Two horizontal members, front and rear, form the long upper edges of a robot's cabinet. One part should serve both places.

- Ends: 1330 mm apart, each meeting a 40 mm corner piece rounded to 30 mm radius, with a central splined peg for an 8.5 mm core.
- Panels 1.5 mm thick enter from the inner side and, at the front, from below, each set 3 mm in from the outer face. The rear panel stops 1 mm below its member and is screwed to blocks.
- From below, M5 screws reach in at these distances from the right-hand end, seen from the front: on both members, cross members at 397, 737 and 942 mm; on the rear one only, blocks at 25, 450, 880 and 1305 mm and a switch at 627 and 687 mm.
- Load: the deck, and an operator's elbow.
- Visible, and wiped often.
- Two per cabinet, 2000 a year.

At 2000 lengths a year of one constant shape, an extruded section carries the slots, the core and the rounded edge with no further work on each piece. Sawing, drilling in a jig and anodising finish it.

The section is 40 x 40 mm with a 30 mm outer radius, flush with the corner pieces. Its two slots are 1.7 mm wide and 7 mm deep. Walls are 3 mm, but the webs behind the two flat, slotted faces are 8 mm thick, so that M5 threads find metal there.

Turned from the front to the rear edge, the other flat face looks down. All nine stations are tapped in both faces, eighteen threads in all, and one part fits both places. Twelve would do: the face that looks down at the front needs only the three for the cross members. Its other six can be left out, which saves 12,000 threads a year. The threads are 11.5 mm deep and their drill stops short of the 8.5 mm core, so no screw touches the corner's peg.

CAD program (build123d, mm):

```python
"""Long rail, drawn along z from its right-hand end. Its -y face looks down at the front, its -x face at the rear."""

from dataclasses import dataclass
from build123d import *

PITCH = {3: 0.5, 4: 0.7, 5: 0.8, 6: 1, 8: 1.25, 10: 1.5, 12: 1.75, 16: 2}
CABINET, CABINET_X, DECK = (1410, 300), -98, 660
BAR = 40
BAR_ROUND = 30
BAR_WALL = 3
BAR_CORE = 8.5
PANEL_INSET = 3
SLOT = (1.7, 7)
BASE_LEVEL = 75
BASE_PLATE = 20
FLOOR = BASE_LEVEL + BASE_PLATE
BAY = (CABINET[0] - 2 * BAR, CABINET[1] - 2 * BAR, DECK - BAR - FLOOR)
BAY_RIGHT = CABINET_X + BAY[0] / 2
CROSS_BARS = (-375, -170, 170)
BLOCK_STATIONS = (-640, -215, 215, 640)
GUARD_X = -90
GUARD_SCREWS = 60
DOWN = (Align.CENTER, Align.CENTER, Align.MAX)


@dataclass
class Holes:
    """Like holes; each place lies on the face, with z out of the metal. A tapped hole's depth is its thread's."""
    places: list
    d: float
    depth: float
    kind: str = "drill"  # or "tap", "ream"
    through: bool = False
    counterbore: tuple = None
    countersink: float = 0
    fine: float = 0

    pitch = property(lambda h: h.fine or PITCH[h.d])
    drill_depth = property(lambda h: h.depth + (0 if h.through or h.kind == "drill" else 2.5 * h.pitch if h.kind == "tap" else 0.6))
    drill_d = property(lambda h: h.d - (h.pitch if h.kind == "tap" else 0.1 if h.kind == "ream" else 0))


def tapped(places, d, depth, through=False, **more):
    return Holes(places, d, depth, "tap", through, **more)


def drill(sets):
    """Cuts the holes into the part that is being built."""
    for h in sets:
        with Locations(*h.places):
            Cylinder(h.d / 2, h.depth, align=DOWN, mode=Mode.SUBTRACT)
            if h.drill_depth > h.depth:
                Cylinder(h.drill_d / 2, h.drill_depth, align=DOWN, mode=Mode.SUBTRACT)
            if h.counterbore:
                Cylinder(h.counterbore[0] / 2, h.counterbore[1], align=DOWN, mode=Mode.SUBTRACT)
            if h.countersink:
                Cone(h.d / 4, h.countersink / 2, h.countersink / 2 - h.d / 4, align=DOWN, mode=Mode.SUBTRACT)


def circle_of(d, count, z=0, start=0, turn=Location()):
    return [Rot(0, 0, start + k * 360 / count) * Pos(d / 2, 0, z) * turn for k in range(count)]


def radial(d, count, z, start=0):
    return circle_of(d, count, z, start, Rot(0, 90, 0))


def bar_section(rounded):
    """40 x 40 extrusion with two panel slots."""
    slot_y, inside = BAR / 2 - PANEL_INSET - SLOT[0] / 2, BAR - 2 * BAR_WALL
    slots = [Pos(-BAR / 2, slot_y), Pos(slot_y, -BAR / 2) * Rot(0, 0, 90) if rounded else Pos(BAR / 2, slot_y)]
    with BuildSketch() as voids:
        Rectangle(inside, inside)
        if rounded:
            fillet(voids.vertices().sort_by_distance((BAR, BAR, 0))[0], BAR_ROUND - BAR_WALL)
        with Locations(*slots):
            Rectangle(2 * SLOT[1] + 6, SLOT[0] + 5, mode=Mode.SUBTRACT)
        Circle(BAR_CORE / 2 + 3.5, mode=Mode.SUBTRACT)
        for angle, web in ((0, BAR_WALL), (90, BAR_WALL if rounded else 8), (180, 8 if rounded else BAR_WALL), (270, 8)):
            with Locations(Rot(0, 0, angle)):
                Rectangle(BAR, web, align=(Align.MIN, Align.CENTER), mode=Mode.SUBTRACT)
        fillet(voids.vertices(), 0.8)
    with BuildSketch() as section:
        Rectangle(BAR, BAR)
        if rounded:
            fillet(section.vertices().sort_by_distance((BAR, BAR, 0))[0], BAR_ROUND)
        with Locations(*slots):
            Rectangle(2 * SLOT[1], SLOT[0], mode=Mode.SUBTRACT)
        Circle(BAR_CORE / 2, mode=Mode.SUBTRACT)
        add(voids.sketch, mode=Mode.SUBTRACT)
    return section.sketch


def long_rail_holes():
    stations = [*CROSS_BARS, *(CABINET_X + x for x in BLOCK_STATIONS), GUARD_X - GUARD_SCREWS / 2, GUARD_X + GUARD_SCREWS / 2]
    return [tapped([p for x in stations for angle in (180, 270) for p in radial(BAR, 1, BAY_RIGHT - x, angle)], 5, 11.5)]


section = bar_section(True)
length = BAY[0]
holes = long_rail_holes()

with BuildPart() as bar:
    extrude(section, length)
    drill(holes)

result = bar.part
```
